A blow pipe of 30 mm outside diameter, in mild steel, has to be clamped to a machine so that it can neither turn nor slide. Design the piece that links it to the machine's stud.

Take the pipe's axis as datum. The stud is M6, parallel to the axis, and stands anywhere from 36 to 38 mm from it. Its nut and 18 mm washer stay on, loosened, while the fitter turns the pipe to engage the stud. He then needs 8° of trim before tightening. Stay within 50 mm of the axis.

In the worst case a tug at the hose puts 213 N across the stud, a hand on the pipe puts 10 Nm about the stud, and a push puts 200 N along the pipe. The surroundings are dusty but dry. 300 are needed a year, and there is no money for press tools.

The nut stays on, so the stud has to enter from the side, through an open slot. A flat plate does this with one laser cut and no press tool, followed by tumbling.

The slot is 11 mm wide and 15.5 mm deep, centred 36 mm from the axis. That leaves the 6 mm stud room for its ±1 mm and for the arc on which it enters, and length for the trim. A stud at 36 mm would strike the inner corner of the mouth, so that corner has a 4 mm radius. Over the whole trim the washer still overlaps the slot by at least 1.6 mm a side.

The outer finger is 3.5 mm wide in 5 mm plate, and the tab's far corner is 47 mm from the axis. With 213 N on the finger's tip, 10 mm from its root, the stress is 2,130 / 10.2 = about 210 N/mm². S235 would have little in hand, so it is S355. A saddle of 15 mm radius fits a quarter of the pipe's round for welding.

CAD program (build123d, mm):

```python
"""Hook tab. Flat on z = 0, with the pipe's axis at the origin; the slotted edge is tangent to the pipe."""

from build123d import *

PIPE_D = 30
TAB_T = 5
TAB_W = 22
TAB_ROOT, TAB_REACH = 7, 45  # from the pipe's axis
TAB_R, TAB_TIP_R = 11, 1
SLOT_AT, SLOT_W, SLOT_DEPTH = 36, 11, 15.5
SLOT_LEAD_R = 4

with BuildPart() as tab:
    with BuildSketch() as outline:
        with Locations((TAB_ROOT, -PIPE_D / 2)):
            Rectangle(TAB_REACH - TAB_ROOT, TAB_W, align=Align.MIN)
        fillet(outline.vertices().group_by(Axis.X)[-1].sort_by(Axis.Y)[-1], TAB_R)
        with Locations((SLOT_AT, -PIPE_D / 2)):
            SlotOverall(2 * SLOT_DEPTH, SLOT_W, rotation=90, mode=Mode.SUBTRACT)
        fillet(outline.vertices().group_by(Axis.Y)[0].sort_by(Axis.X)[1], SLOT_LEAD_R)
        fillet(outline.vertices().group_by(Axis.Y)[0].sort_by(Axis.X)[-2:], TAB_TIP_R)
        Circle(PIPE_D / 2, mode=Mode.SUBTRACT)
    extrude(amount=TAB_T)

result = tab.part
```
